Wire wound on a stator tooth would cut through its insulation at the sheet steel's edge, so a cap covers each end of the tooth, 480,000 a year. From the tooth's end face and the motor's axis: the tooth is 7.5 mm wide, with 1.4 mm holes at 31 and 37.5 mm radius, between a shoe 12.8 mm wide at the bore and the yoke, which starts at 39.5 mm; insulating film 0.25 mm thick stands 2.5 mm proud along both flanks, the shoe and the yoke; 25 turns of 1.12 mm wire lie between 31 and 39.15 mm radius and build up to 6 mm deep; a ring 2.5 mm high has its inner flat at 40.6 mm; and a wiring board rests 10.2 mm up, taking two wire ends at 39.65 mm, 7 mm apart. The winding may reach 130 °C at 230 V, and the bore inside 29 mm must stay free.

The cap must insulate, guide the wire and carry the board, so it is moulded in flame-retardant PA6 with 30 % glass, which stays stiff near 130 °C.

Its foot repeats the tooth's 7.5 mm width for 2.6 mm, just more than the film stands out. The film laps it, and the way from wire to steel, over the film's edge, is at least 2.7 mm long. Above it a saddle 8.1 mm wide covers the film's edges along the flanks, with corners of 0.9 mm radius for the wire to bend round.

Two cheeks, 1.35 mm thick, hold the coil. Winding starts at 3.6 mm and builds 6 mm, so cheeks 10.2 mm high contain it and meet the board. The outer cheek ends at 40.5 mm, 0.1 mm inside the ring, and has two 1.6 mm slots for the wire ends.

Two 1.3 mm pegs locate the cap. A pocket between them thins the foot for even cooling.

The model, in CadQuery:

```python
"""End cap. A foot that carries the tooth's outline on inside the liners, and on it the coil's saddle and cheeks; the coil's ends lie in the two slots."""

import cadquery as cq

TOOTH_W = 7.5
YOKE_X = 39.5
SHOE_W = 12.8
SLOT_R = 0.5
CAP_PEG_X = (31, 37.5)
CAP_PEG_HOLE = 1.4
PEG_PLAY = 0.1
PEG_L = 3
LINER_LAP = 2.5
COIL_X = (31, 39.15)
COIL_WINDOW = 8.1
COIL_END_X, COIL_END_PITCH = 39.65, 7
CAP_FOOT, SADDLE_H, SADDLE_R, CAP_POCKET = LINER_LAP + 0.1, 3.6, 0.9, (4, 4.8, 2.2)
CAP_H, CAP_WALL, CAP_BACK_W, CAP_SLOT_W, CAP_SLOT_Z = 10.2, 1.35, 19.6, 1.6, 5.6


def peg(d):
    """A moulded peg under z = 0, with a lead-in."""
    return (
        cq.Workplane("XZ")
        .polyline([(0, 0), (d / 2, 0), (d / 2, 0.5 - PEG_L), (d / 2 - 0.3, -PEG_L), (0, -PEG_L)])
        .close()
        .revolve(360, (0, 0), (0, 1))
    )


def cheek(x, width):
    """A drafted cheek on the foot, centred on x."""
    return (
        cq.Workplane("XY", origin=(x, 0, CAP_FOOT))
        .rect(CAP_WALL, width)
        .extrude(CAP_H - CAP_FOOT, taper=0.6)
    )


inner, outer = COIL_X[0] - CAP_WALL, COIL_X[1] + CAP_WALL
foot = [(inner, TOOTH_W / 2), (YOKE_X, TOOTH_W / 2), (YOKE_X, CAP_BACK_W / 2), (outer, CAP_BACK_W / 2)]
cap = (
    cq.Workplane("XY")
    .polyline([(x, -y) for x, y in foot] + foot[::-1])
    .close()
    .extrude(CAP_FOOT)
    .edges("|Z")
    .edges(
        cq.selectors.BoxSelector(
            (YOKE_X - 0.1, -TOOTH_W / 2 - 0.1, 0), (YOKE_X + 0.1, TOOTH_W / 2 + 0.1, CAP_FOOT)
        )
    )
    .fillet(SLOT_R)
)

saddle = (
    cq.Workplane("YZ", origin=(COIL_X[0] - 0.5, 0, 0))
    .center(0, (CAP_FOOT + SADDLE_H) / 2)
    .rect(COIL_WINDOW, SADDLE_H - CAP_FOOT)
    .extrude(COIL_X[1] - COIL_X[0] + 1)
    .faces(">Z")
    .edges("|X")
    .fillet(SADDLE_R)
)

slots = (
    cq.Workplane("XY", origin=(COIL_END_X, 0, CAP_H))
    .workplane(invert=True)
    .rarray(1, COIL_END_PITCH, 1, 2)
    .rect(3 * CAP_WALL, CAP_SLOT_W)
    .extrude(CAP_H - CAP_SLOT_Z, taper=1.5)
)

pocket = (
    cq.Workplane("XY", origin=(sum(CAP_PEG_X) / 2, 0, 0))
    .rect(*CAP_POCKET[:2])
    .extrude(CAP_POCKET[2], taper=2)
)

cap = (
    cap.union(cheek(inner + CAP_WALL / 2, SHOE_W))
    .union(cheek(outer - CAP_WALL / 2, CAP_BACK_W))
    .union(saddle)
    .cut(slots)
    .cut(pocket)
)
for x in CAP_PEG_X:
    cap = cap.union(peg(CAP_PEG_HOLE - PEG_PLAY).translate((x, 0, 0)))

result = cap
```
